On each side of a robot's head a smooth round cap marks the axis about which staff tilt it, and covers a 12 mm hole there in the 2.5 mm ABS shell. The hole's axis is level, 68 mm behind the face, where the shell is 283 mm wide; the shell's side curves and narrows toward the back. No fixing may show, the cap must match the head's colour, and it gets no load but hands and knocks. One shape should serve both sides, 200 a year in all.

The outside is simple, but the back must follow a shell that curves in two directions. Printing in PA12 powder gives that fit without a mould, and the piece sands and paints well.

The cap is a body of revolution, 72 mm across, that rises 15.5 mm from the shell in a low dome. Its rounded side lets a sleeve or a bag slide off, though at the back, where the shell falls away, the rim stands about 5 mm proud. Its back copies the shell's surface 0.3 mm away, which is the adhesive's thickness, so the rim closes evenly all round.

A peg of 11.6 mm drops into the shell's hole and centres the cap while the adhesive sets. The peg reaches 5 mm in from the shell's outside, so it passes right through the wall. The head's sides mirror each other, and each is alike above and below the axis, so the same piece, turned half round, fits the other side.

The model, in CadQuery:

```python
"""Ear, on the head's +x side. The origin is the middle of the face; y is up along the face, and z runs from the face to the back."""

import math
import cadquery as cq

GLUE = 0.3  # bond line
TILT_DEPTH = 68
RIM_DEPTH = 16
HEAD_DEPTH = 149
HEAD = [(6, 145, 125, 125, 3.8, 0), (RIM_DEPTH, 144.5, 124.5, 124.5, 3.8, 0), (68, 141.5, 121, 121, 3.8, 0), (104, 134, 112, 112, 3.5, 0),
        (129, 116, 94, 94, 3.2, 0), (143, 90, 71, 71, 3, 0), (HEAD_DEPTH, 64, 54, 54, 3, 0)]
EAR_R, EAR_TIP, EAR_PEG_D = 36, 157, 12


def smooth(rows, count):
    """Rows at even steps, on curves through the given ones that never overshoot."""
    steps = [math.hypot(b[0] - a[0], (b[1] - a[1]) / 2 + (b[2] - a[2] + b[3] - a[3]) / 4 + (b[5] - a[5]) / 2) for a, b in zip(rows, rows[1:])]
    rates = [[(v - u) / h for u, v in zip(a, b)] for a, b, h in zip(rows, rows[1:], steps)]
    slopes = [rates[0], *([2 * p * q / (p + q) if p * q > 0 else 0 for p, q in zip(a, b)] for a, b in zip(rates, rates[1:])), rates[-1]]
    out = []
    for i in range(count):
        s, k = i * sum(steps) / (count - 1), 0
        while k < len(steps) - 1 and s > steps[k]:
            s, k = s - steps[k], k + 1
        t, h = s / steps[k], steps[k]
        out.append([(1 + 2 * t) * (1 - t) ** 2 * a + t * (1 - t) ** 2 * h * p + t * t * (3 - 2 * t) * b + t * t * (t - 1) * h * q
                    for a, b, p, q in zip(rows[k], rows[k + 1], slopes[k], slopes[k + 1])])
    return out


def row_at(rows, z):
    fine = smooth(rows, 240)
    k = min(max(sum(r[0] <= z for r in fine), 1), len(fine) - 1)
    share = (z - fine[k - 1][0]) / (fine[k][0] - fine[k - 1][0])
    return [a + (b - a) * share for a, b in zip(fine[k - 1], fine[k])]


def oval(row, turn):
    """A point of a section."""
    _, half, front, back, fullness, shift = row
    c, s = math.cos(turn), math.sin(turn)
    r = (abs(c) ** fullness + abs(s) ** fullness) ** (-1 / fullness)
    return cq.Vector(half * r * c, (back if s > 0 else front) * r * s + shift)


def section(row, inset=0, z=0):
    """One section as a closed wire."""
    points = []
    for turn in [k * math.pi / 20 for k in range(40)]:
        way = (oval(row, turn + 1e-4) - oval(row, turn - 1e-4)).normalized()
        point = oval(row, turn) + cq.Vector(-way.y, way.x) * inset
        points.append(cq.Vector(point.x, point.y, z))
    curve = cq.Edge.makeSpline(points, periodic=True, parameters=list(range(len(points) + 1)))
    return cq.Wire.assembleEdges([curve])


def skin(rows, count, inset=0):
    """A solid lofted through rows, or the room that lies inset inside it."""
    fine, wires = smooth(rows, count), []
    for k, row in enumerate(fine):
        low, high = fine[max(k - 1, 0)], fine[min(k + 1, count - 1)]
        lean = math.atan2((low[1] - high[1] + low[3] - high[3] + low[5] - high[5]) / 2, high[0] - low[0])
        wires.append(section(row, inset * math.cos(lean), row[0] - inset * math.sin(lean)))
    return cq.Solid.makeLoft(wires)


root = row_at(HEAD, TILT_DEPTH)[1]
ear = (
    cq.Workplane("XY", origin=(0, 0, TILT_DEPTH))
    .moveTo(root - 2, EAR_R)
    .spline([(root + 9, EAR_R - 11), (EAR_TIP, 0)], tangents=[(1, -0.2), (0, -1)], includeCurrent=True)
    .lineTo(root - 15, 0)
    .lineTo(root - 15, EAR_R + 1)
    .close()
    .revolve(360, (0, 0, 0), (1, 0, 0))
    .cut(cq.Workplane(obj=skin(HEAD, 22, -GLUE)))
)

# locating peg
peg = cq.Workplane("YZ", origin=(root - 5, 0, TILT_DEPTH)).circle(EAR_PEG_D / 2 - 0.2).extrude(8)

result = ear.union(peg)
```
